This holds a connector card in a 3.5-inch drive tray and cools its 1.1 W chip in 55 °C air; 30,000 a year. In mm, x runs towards the drive from the card's plug side, y from the connectors' middle, z up from the tray's slots. The tray's sides, at y -30.12 and 71.48, have slots 1.6 deep. M3 screws enter them at z 11.7, x -2.8 and -1.0; a countersunk M3 at x -4.4, y 65.3. The 1.6 card drops in from above and ends at y 45. M2 standoffs, 3.0 long, meet it at (y, z) -10, 8.5 and 20, 5. The chip's 10 x 10 face, at x 2.45, centres on 36.5, 11, under a 1.75 pad wanting 10 to 25% squeeze. The drive's connector, within y ±28, starts at z 11.8; its skirts push at x 3.8, down to z 9.8. Expect 25 N either way.

One sheet can meet the tray, carry the card and spread the heat, so this is a single blank of 0.8 mm DC01 steel, formed in a progressive die and zinc plated. Its wall has its inner face at x 3.8, where the skirts bear. That leaves the pad 1.35 mm. A 1.75 mm pad would be squeezed by 23%, and a gap 0.04 mm smaller would reach the 25% limit. The chip's height alone commonly varies by 0.05 mm, so some pads would be squeezed too far. The pad's designer is therefore asked for a thickness of 1.65 mm, for a squeeze of 18%; the gap may then shrink by 0.11 mm or grow by 0.13 mm.

The wall is 11.6 mm high under the connector, which passes over it, and 15.4 mm beside the chip. Two ears turn from it towards the plug side, along the tray's sides. Plain sheet would give the M3 screws less than two threads, so extruded collars bring the length to 1.8 mm. The floor runs 1.3 mm past each ear into the slots, and a tab dimpled at 90° takes the countersunk screw. The slots are 1.6 mm deep; a floor that filled them would be 104.8 mm long, and if cut slightly longer it would hold the ears off the tray's sides. At 104.2 mm it has 0.3 mm of play at each end.

A flange guards the card's far end. A lug lanced from it laps 1.3 mm over the card's plug side and holds it against the pad, so two screws are enough. Hems stiffen the free edges of floor and flange.

CAD program (FreeCAD, mm):

```python
"""Bracket."""

import math

import FreeCAD as App
import Part
from FreeCAD import Vector

T, BEND_R = 0.8, 0.4
OUTER_R = BEND_R + T
TRAY_W, TRAY_MID = 101.6, 20.68  # SFF-8301 drive width; SFF-8323 connector offset
NEAR, FAR = TRAY_MID - TRAY_W / 2, TRAY_MID + TRAY_W / 2  # outer faces of the ears
LENGTH = 104.2  # leaves 0.3 of play at each end in the tray's slots
WALL_X, REAR_X = 4.6, -8.7  # outer face of the wall; free edge of floor and ears
BEND_X = WALL_X - OUTER_R
LOW_Z, TALL_Z, DIP_Z, EAR_Z, STEP_Z, EAR_BOTTOM = 11.6, 15.4, 3.5, 14.2, 14.8, 2.0
STUB_Y, RISE_Y, FAR_RISE_Y = -28.0, (28.6, 31.6), (57.7, 61.7)
SLOT_Z, SLOT_W = 6.3, 2.7
SLOTS = [(-21.5, -12.7), (-5.5, 16.0), (24.0, 29.8)]
TAP, TAP_Z, NEAR_TAP_X, FAR_TAP_X, COLLAR_H = 3, 11.7, -2.8, -1.0, 1.0  # M3, for the tray's screws
TAB_X, TAB_Z, RELIEF_X, NEAR_RELIEF_Z = 0, 1.6, 1.8, 6.6
FAR_TAB_Y = 61.5
NEAR_TAB_Y, FAR_RELIEF_Z = -24.0, 3.8  # end of the near tab, top of the far relief
SINK_AT, SINK_HOLE, SINK_H = (-4.4, 65.3), 3.4, 0.9  # a dimple of 90 degrees for an M3 countersunk screw
FOOT_X = -3.5
NOTCH_X, NOTCH_W = -2.2, 4.4  # the floor clears the countersunk hole
FLANGE_Y, FLANGE_X, FLANGE_HEM_X = 46.7, -4.5, -1.0  # both hems stay open by one thickness
FLANGE_Z = 7.0  # lower edge of the flange
LUG_L, LUG_Z = 2.6, (9.0, 13.0)  # a lug lanced from the flange backs the board against the thermal pad
LUG_END = FLANGE_Y - T / 2 - LUG_L
HEM_X, HEM_END = -5.0, 59.8
HEM_START, FLOOR_START = -21.9, -23.0  # the floor's near end behind the board
WINDOW_X, WINDOW_Y = (-4.7, -0.4), (48.5, 58.6)
SCREWS = [(-10.0, 8.5), (20.0, 5.0)]
STANDOFF_HOLE = 3.2
WALL = [(NEAR + OUTER_R, OUTER_R), (NEAR + OUTER_R, EAR_Z), (STUB_Y, EAR_Z), (STUB_Y, LOW_Z, 0.2), (RISE_Y[0], LOW_Z, 1),
        (RISE_Y[1], TALL_Z, 1), (FLANGE_Y - OUTER_R, TALL_Z), (FLANGE_Y - OUTER_R, DIP_Z, 0.5), (FAR_RISE_Y[0], DIP_Z, 1),
        (FAR_RISE_Y[1], EAR_Z, 2), (FAR - OUTER_R, EAR_Z), (FAR - OUTER_R, OUTER_R)]
NEAR_EAR = [(BEND_X, EAR_BOTTOM), (RELIEF_X, EAR_BOTTOM, 1.2), (RELIEF_X, NEAR_RELIEF_Z, 0.2), (TAB_X, NEAR_RELIEF_Z, 0.2), (TAB_X, TAB_Z + OUTER_R),
            (REAR_X, TAB_Z + OUTER_R), (REAR_X, STEP_Z, 1), (TAB_X, STEP_Z, 0.4), (TAB_X, EAR_Z), (BEND_X, EAR_Z)]
FAR_EAR = [(BEND_X, EAR_Z), (REAR_X, EAR_Z, 1), (REAR_X, TAB_Z + OUTER_R), (TAB_X, TAB_Z + OUTER_R), (TAB_X, FAR_RELIEF_Z, 0.5),
           (RELIEF_X, FAR_RELIEF_Z, 0.5), (RELIEF_X, EAR_BOTTOM, 0.5), (BEND_X, EAR_BOTTOM)]
NEAR_TAB = [(TAB_X, NEAR + OUTER_R), (TAB_X, NEAR_TAB_Y, 1), (REAR_X, NEAR_TAB_Y, 1), (REAR_X, NEAR + OUTER_R)]
FAR_TAB = [(REAR_X, FAR - OUTER_R), (REAR_X, FAR_TAB_Y, 1), (TAB_X, FAR_TAB_Y, 1), (TAB_X, FAR - OUTER_R)]
FOLD_X = REAR_X + OUTER_R
FAR_FOOT = [(BEND_X, TRAY_MID + LENGTH / 2, 0.6), (FOOT_X, TRAY_MID + LENGTH / 2, 0.6), (FOOT_X, SINK_AT[1] + NOTCH_W / 2, 0.4),
            (NOTCH_X, SINK_AT[1] + NOTCH_W / 2, 0.8), (NOTCH_X, SINK_AT[1] - NOTCH_W / 2, 0.8), (FOLD_X, SINK_AT[1] - NOTCH_W / 2, 0.4), (FOLD_X, HEM_END)]
NEAR_FOOT = [(FOLD_X, HEM_START), (FOLD_X, FLOOR_START, 0.4), (FOOT_X, FLOOR_START, 1), (FOOT_X, TRAY_MID - LENGTH / 2, 0.6), (BEND_X, TRAY_MID - LENGTH / 2, 0.6)]
FLOOR_HEM = [(FOLD_X, HEM_END), (HEM_X, HEM_END, 0.6), (HEM_X, HEM_START, 0.6), (FOLD_X, HEM_START)]
WINDOW = [(WINDOW_X[0], WINDOW_Y[0], 1.5), (WINDOW_X[1], WINDOW_Y[0], 0.4), (WINDOW_X[1], WINDOW_Y[1], 0.4), (WINDOW_X[0], WINDOW_Y[1], 1.5)]
FLANGE = [(BEND_X, TALL_Z), (FLANGE_X + OUTER_R, TALL_Z), (FLANGE_X + OUTER_R, FLANGE_Z), (BEND_X, FLANGE_Z)]
FLANGE_HEM = [(FLANGE_X + OUTER_R, TALL_Z), (FLANGE_HEM_X, TALL_Z, 0.6), (FLANGE_HEM_X, FLANGE_Z, 0.6), (FLANGE_X + OUTER_R, FLANGE_Z)]

X, Y, Z = Vector(1, 0, 0), Vector(0, 1, 0), Vector(0, 0, 1)
PLANES = {"XY": (X, Y, Z), "XZ": (X, Z, Y), "YZ": (Y, Z, X)}  # across, up, normal


def prism(plane, offset, corners, depth):
    """An outline of corners (a, b) or (a, b, radius), extruded along the plane's normal."""
    across, up, normal = PLANES[plane]
    points = [across * c[0] + up * c[1] + normal * offset for c in corners]
    turns = []  # each corner's point, or the three points of its arc
    for i, (point, corner) in enumerate(zip(points, corners)):
        if len(corner) == 2:
            turns.append([point])
            continue
        radius = corner[2]
        back = (points[i - 1] - point).normalize()
        ahead = (points[(i + 1) % len(points)] - point).normalize()
        half = back.getAngle(ahead) / 2
        reach = radius / math.tan(half)
        middle = point + (back + ahead).normalize() * (radius / math.sin(half) - radius)
        turns.append([point + back * reach, middle, point + ahead * reach])
    edges = []
    for turn, following in zip(turns, turns[1:] + turns[:1]):
        if len(turn) == 3:
            edges.append(Part.Arc(*turn).toShape())
        edges.append(Part.LineSegment(turn[-1], following[0]).toShape())
    return Part.Face(Part.Wire(edges)).extrude(normal * depth)


def rectangle(across, up):
    (a0, a1), (b0, b1) = across, up
    return [(a0, b0), (a1, b0), (a1, b1), (a0, b1)]


def bend(start, end, outward, angle=90):
    """A bend of the sheet, turning right-handed about the line from start to end, beginning on its outward side."""
    start, end, outward = Vector(*start), Vector(*end), Vector(*outward)
    inner, outer = outward * BEND_R, outward * OUTER_R
    section = Part.makePolygon([start + inner, start + outer, end + outer, end + inner, start + inner])
    return Part.Face(section).revolve(start, end - start, angle)


near, far, flange = NEAR + OUTER_R, FAR - OUTER_R, FLANGE_Y - OUTER_R
bracket = prism("YZ", WALL_X - T, WALL, T).multiFuse([
    bend((BEND_X, near, OUTER_R), (BEND_X, far, OUTER_R), (1, 0, 0)),
    prism("XY", 0, FAR_FOOT + NEAR_FOOT, T),
    bend((FOLD_X, HEM_START, OUTER_R), (FOLD_X, HEM_END, OUTER_R), (0, 0, -1), 180),
    prism("XY", OUTER_R + BEND_R, FLOOR_HEM, T),
    # ears, each with a tab turned in over the floor
    bend((BEND_X, near, EAR_Z), (BEND_X, near, EAR_BOTTOM), (1, 0, 0)),
    prism("XZ", NEAR, NEAR_EAR, T),
    bend((REAR_X, near, TAB_Z + OUTER_R), (TAB_X, near, TAB_Z + OUTER_R), (0, -1, 0)),
    prism("XY", TAB_Z, NEAR_TAB, T),
    bend((BEND_X, far, EAR_BOTTOM), (BEND_X, far, EAR_Z), (1, 0, 0)),
    prism("XZ", FAR - T, FAR_EAR, T),
    bend((TAB_X, far, TAB_Z + OUTER_R), (REAR_X, far, TAB_Z + OUTER_R), (0, 1, 0)),
    prism("XY", TAB_Z, FAR_TAB, T),
    # hemmed flange that guards the board's end
    bend((BEND_X, flange, FLANGE_Z), (BEND_X, flange, TALL_Z), (1, 0, 0)),
    prism("XZ", FLANGE_Y - T, FLANGE, T).cut(prism("XZ", FLANGE_Y - T, rectangle((-OUTER_R, LUG_L - T / 2), LUG_Z), T)),
    bend((FLANGE_X + OUTER_R, FLANGE_Y + BEND_R, TALL_Z), (FLANGE_X + OUTER_R, FLANGE_Y + BEND_R, FLANGE_Z), (0, -1, 0), 180),
    prism("XZ", FLANGE_Y + BEND_R + OUTER_R - T, FLANGE_HEM, T),
    bend((-OUTER_R, flange, LUG_Z[1]), (-OUTER_R, flange, LUG_Z[0]), (0, 1, 0)),
    prism("YZ", -T, rectangle((LUG_END, flange), LUG_Z), T),
]).removeSplitter()

# tapped collars
for x, y, inward in ((NEAR_TAP_X, NEAR, 1), (FAR_TAP_X, FAR, -1)):
    base, direction = Vector(x, y, TAP_Z), Vector(0, inward, 0)
    collar = Part.makeCylinder((TAP + T) / 2, T + COLLAR_H, base, direction)
    bore = Part.makeCylinder(TAP / 2, T + COLLAR_H, base, direction)
    bracket = bracket.fuse(collar).cut(bore)

dimple = Part.makeCone(SINK_HOLE / 2, SINK_HOLE / 2 + SINK_H, SINK_H, Vector(*SINK_AT, TAB_Z - SINK_H))
sink = Part.makeCone(SINK_HOLE / 2, SINK_HOLE / 2 + SINK_H, SINK_H, Vector(*SINK_AT, TAB_Z + T - SINK_H))
hole = Part.makeCylinder(SINK_HOLE / 2, T + SINK_H, Vector(*SINK_AT, TAB_Z - SINK_H))
bracket = bracket.fuse(dimple).cut(hole.fuse(sink)).cut(prism("XY", 0, WINDOW, T))

openings = []
inside = WALL_X - T
for start, end in SLOTS:
    first, last = start + SLOT_W / 2, end - SLOT_W / 2
    low, high = SLOT_Z - SLOT_W / 2, SLOT_Z + SLOT_W / 2
    outline = Part.Wire([
        Part.LineSegment(Vector(inside, first, low), Vector(inside, last, low)).toShape(),
        Part.Arc(Vector(inside, last, low), Vector(inside, end, SLOT_Z), Vector(inside, last, high)).toShape(),
        Part.LineSegment(Vector(inside, last, high), Vector(inside, first, high)).toShape(),
        Part.Arc(Vector(inside, first, high), Vector(inside, start, SLOT_Z), Vector(inside, first, low)).toShape(),
    ])
    openings.append(Part.Face(outline).extrude(Vector(T, 0, 0)))
for y, z in SCREWS:
    openings.append(Part.makeCylinder(STANDOFF_HOLE / 2, T, Vector(inside, y, z), Vector(1, 0, 0)))

result = bracket.cut(openings).removeSplitter()
Part.show(result)
```
